Floor plate of a serving robot, 200 a year, 38 mm above sometimes wet floors. Datum: robot axis, plate underside; front is −y.

- Frame channels above: M5 at x ±85, y 0 and ±135.
- Battery, 127 × 296 mm with its strap, rises through the centre. Its tray needs M5 threads at (±45, ±160) and jolts with 265 N.
- Castors sweep 69 mm radius at (±150, ±200).
- Drive wheels, 140 × 45, at x ±230, axle 32 mm up, drop out downwards with a 64 mm brake reaching x 275 and a 30 × 46 cap at x ±178.
- M4: buffers (±178, 37); bumper mounts at radius 321, 60° and 120° from the front.
- M3: scanners (±23, ±255); stair sensors (±108.4, ±279) and (±85.7, ±295.4); loudspeakers (±128, 80 ± 39), firing down.
- Trim posts: 3.5 mm tapping screws at radius 325, 25.3° and 28.7° from front and rear.
- Charging contacts (±24, 205) in 14.4 mm insulating collars, 3.5 mm tapping screws for their block (±47, 205).
- Centre the body shell: inside radius 341.8, rim 60 mm up.

Nearly everything here is a hole in a known place, so I cut the plate by laser from 2 mm S355 steel. One cut sets all the positions, and pressed-in nuts give threads that the thin sheet can't. Bare S355 would rust over wet floors, so the plate is painted.

The outline is a 341 mm radius disc. The battery bay is 131 × 300 mm, about 2 mm clear of the battery at each side and end. Castor openings of 71 mm radius leave 2 mm round the sweep and a 20 mm rim outside them. Each drive wheel has a 54 × 148 mm well, widened outward for the brake and inward for the cap, so the whole wheel comes out from below.

Four tabs, 48 mm wide, are bent up at the rim with their outer faces at 340 mm radius. They rise 70 mm, which puts 10 mm inside the shell's rim and centres it with under 2 mm of play. Reliefs beside them keep the bends from tearing. Seven slots under each loudspeaker let the sound out.

The model, in build123d:

```python
"""Base plate."""

import math
from functools import cache
from build123d import *

LIP_Z = 20
LIP_T = 3
PILLAR_AZ = 27
WHEEL_D = 140
TRACK = 460
AXLE_Z = WHEEL_D / 2
BRAKE_D, BRAKE_L = 64, 22  # on the hub's outer face
ARM_X = 178
ARM_W = 30
CAP_L = 46
BUFFER_Y = 37
CASTOR_X, CASTOR_Y, CASTOR_WELL = 150, 200, 71
CASTOR_H = 100
SHEET, BEND_R = 2, 2
CLEAR = {3: 3.4, 4: 4.5, 5: 5.5, 6: 6.6, 8: 9}  # ISO 273 medium
CLINCH = {3: (4.2, 6.3, 1.5), 4: (5.4, 7.9, 2), 5: (6.4, 8.7, 2), 6: (8.7, 11, 4), 8: (10.5, 12.7, 5.5)}  # hole, body and height of a self-clinching nut
MOUNT_H = 15
MOUNT_R = 321
MOUNT_AZ = (60, 120, 240, 300)
FLOOR_R, FLOOR_Z = 341, LIP_Z + LIP_T + MOUNT_H  # the base plate
FLOOR_TOP = FLOOR_Z + SHEET
TAB_AZ, TAB_R, TAB_W, TAB_TOP, TAB_ROOT = (70, 110, 250, 290), 340, 48, 108, 333  # they centre the body shell
WELL_X0, WELL_X1, WELL_Y = TRACK / 2 - 27, TRACK / 2 + 27, 74  # wheel wells
WEB_SCREWS = (-135, 0, 135)
POST_X = 85
BAY_W = 131
BAY_L = 300
TRAY_SCREWS = [(x, y) for x in (-45, 45) for y in (-160, 160)]
LIDAR_Y, LIDAR_PITCH, LIDAR_RISE = 255, 46, 25
CLIFF_X = 110
CLIFF_Y = 305
CLIFF_AIM = 36
CLIFF_PITCH = 28
CLIFF_FIX = 22
SPEAKERS, SPEAKER_PITCH = [(-128, 80), (128, 80)], 78
DOCK_Y = 205
DOCK_PITCH = 48
DOCK_SCREW_PITCH = 94
SIDES = (-1, 1)
CUT = Mode.SUBTRACT


def sin(degrees):
    return math.sin(math.radians(degrees))


def cos(degrees):
    return math.cos(math.radians(degrees))


def tan(degrees):
    return math.tan(math.radians(degrees))


def polar(r, azimuth):
    return r * sin(azimuth), -r * cos(azimuth)


def corners(pitch, x=0, y=0):
    return [(x + i * pitch[0] / 2, y + j * pitch[1] / 2) for i in SIDES for j in SIDES]


def holes(d, at):
    with Locations(*at):
        Circle(d / 2, mode=CUT)


def rounded(points):
    """A sketch through corners (x, y, radius)."""
    spots, ends = [Vector(x, y) for x, y, _ in points], []
    with BuildSketch() as outline:
        with BuildLine():
            for before, here, after, (_, _, r) in zip(spots[-1:] + spots, spots, spots[1:] + spots, points):
                a, b = (before - here).normalized(), (after - here).normalized()
                half = a.get_angle(b) / 2
                ends.append((here + a * (r / tan(half)), here + b * (r / tan(half))))
                if r:
                    ThreePointArc(ends[-1][0], here + (a + b).normalized() * (r / sin(half) - r), ends[-1][1])
            for (_, start), (end, _) in zip(ends, ends[1:] + ends):
                Line(start, end)
        make_face()
    return outline.sketch


def folded(points, thickness=SHEET, radius=BEND_R):
    """The section of a bent sheet about its middle line."""
    spots = [Vector(*p) for p in points]
    runs = [(b - a).normalized() for a, b in zip(spots, spots[1:])]
    faces = {side: [] for side in SIDES}
    for spot, a, b in zip(spots, runs[:1] + runs, runs + runs[-1:]):
        left = Vector(-a.Y - b.Y, a.X + b.X) / (1 + a.dot(b))
        for side in SIDES:
            corner, turn = spot + left * (side * thickness / 2), side * a.cross(b).Z
            faces[side].append((corner.X, corner.Y, 0 if abs(turn) < 1e-6 else radius + thickness * (turn < 0)))
    return rounded(faces[1] + faces[-1][::-1])


def up(x, y, z):
    return Location((x, y, z), (180, 0, 0))


def plan(places):
    return [(place.position.X, place.position.Y) for place in places]


ENDS = [Rot(0, 0, 0), Rot(0, 0, 180)]  # front, rear
PILLAR_HOLES = [polar(325, PILLAR_AZ + k * 1.7) for k in SIDES]
PILLAR_SCREWS = [end * up(side * x, y, FLOOR_Z) for end in ENDS for side in SIDES for x, y in PILLAR_HOLES]
MOUNTS = [polar(MOUNT_R, azimuth) for azimuth in MOUNT_AZ]
WHEELS = [Plane((side * TRACK / 2, 0, AXLE_Z), (0, side, 0), (side, 0, 0)).location for side in SIDES]
BUFFERS = [(side * ARM_X, BUFFER_Y) for side in SIDES]
CASTORS = [Location((x, y, CASTOR_H), (0, 0, -90)) for x, y in corners((2 * CASTOR_X, 2 * CASTOR_Y))]
WEB_HOLES = [(side * POST_X, side * y) for side in (1, -1) for y in WEB_SCREWS]
LIDARS = [end * Pos(0, -LIDAR_Y, FLOOR_TOP + LIDAR_RISE) for end in ENDS]
LIDAR_HOLES = plan(lidar * Pos(k * LIDAR_PITCH / 2, 0) for lidar in LIDARS for k in SIDES)
CLIFF_BRACKETS = [end * Location((side * CLIFF_X, -CLIFF_Y, FLOOR_TOP), (0, 0, side * CLIFF_AIM)) for end in ENDS for side in SIDES]
CLIFF_EARS, CLIFF_FEET = ([(k * CLIFF_PITCH / 2, y) for k in SIDES] for y in (0, CLIFF_FIX))
CLIFF_HOLES = plan(bracket * Pos(*p) for bracket in CLIFF_BRACKETS for p in CLIFF_FEET)
SPEAKER_HOLES = [(x, y + k * SPEAKER_PITCH / 2) for x, y in SPEAKERS for k in SIDES]
SENSOR_HOLES = LIDAR_HOLES + CLIFF_HOLES + SPEAKER_HOLES
CONTACTS = [(k * DOCK_PITCH / 2, DOCK_Y) for k in SIDES]
DOCK_HOLES = [(k * DOCK_SCREW_PITCH / 2, DOCK_Y) for k in SIDES]


@cache
def make_base_plate():
    """Carries the sensors, the battery, the pillars and the bumper"""
    with BuildPart() as plate:
        with BuildSketch():
            Circle(FLOOR_R)
            RectangleRounded(BAY_W, BAY_L, 1, mode=CUT)
            holes(2 * CASTOR_WELL, plan(CASTORS))
            with Locations(*plan(WHEELS)):
                RectangleRounded(WELL_X1 - WELL_X0, 2 * WELL_Y, 8, mode=CUT)
            with Locations(*[(x, 0) for x, _ in BUFFERS]):  # a wheel comes out through here, with its axle cap
                RectangleRounded(2 * ARM_W, CAP_L + 6, 6, mode=CUT)
            with Locations(*[(side * TRACK / 2 + side * BRAKE_L, 0) for side in SIDES]):
                RectangleRounded(WELL_X1 - WELL_X0, BRAKE_D + 8, 8, mode=CUT)
            with Locations(*[Location(polar(TAB_ROOT + 10, azimuth), azimuth) for azimuth in TAB_AZ]):  # bend reliefs
                Rectangle(TAB_W + 6, 20, mode=CUT)
            with Locations(*SPEAKERS):
                with GridLocations(0, 8, 1, 7):
                    SlotOverall(22, 4, mode=CUT)
            holes(15, CONTACTS)
            holes(3.9, DOCK_HOLES + plan(PILLAR_SCREWS))
            holes(CLINCH[4][0], BUFFERS)
            holes(CLINCH[3][0], SENSOR_HOLES)
            holes(CLEAR[4], MOUNTS)
            holes(CLEAR[5], WEB_HOLES)
            holes(CLINCH[5][0], TRAY_SCREWS)
        extrude(amount=SHEET)
        middle = TAB_R - SHEET / 2
        with BuildSketch(*[Plane((0, 0, 0), (*polar(1, azimuth), 0), (*polar(1, azimuth - 90), 0)) for azimuth in TAB_AZ]):
            add(folded([(TAB_ROOT - 8, SHEET / 2), (middle, SHEET / 2), (middle, TAB_TOP - FLOOR_Z)]))
        extrude(amount=TAB_W / 2, both=True)
    return plate.part


result = make_base_plate()
```
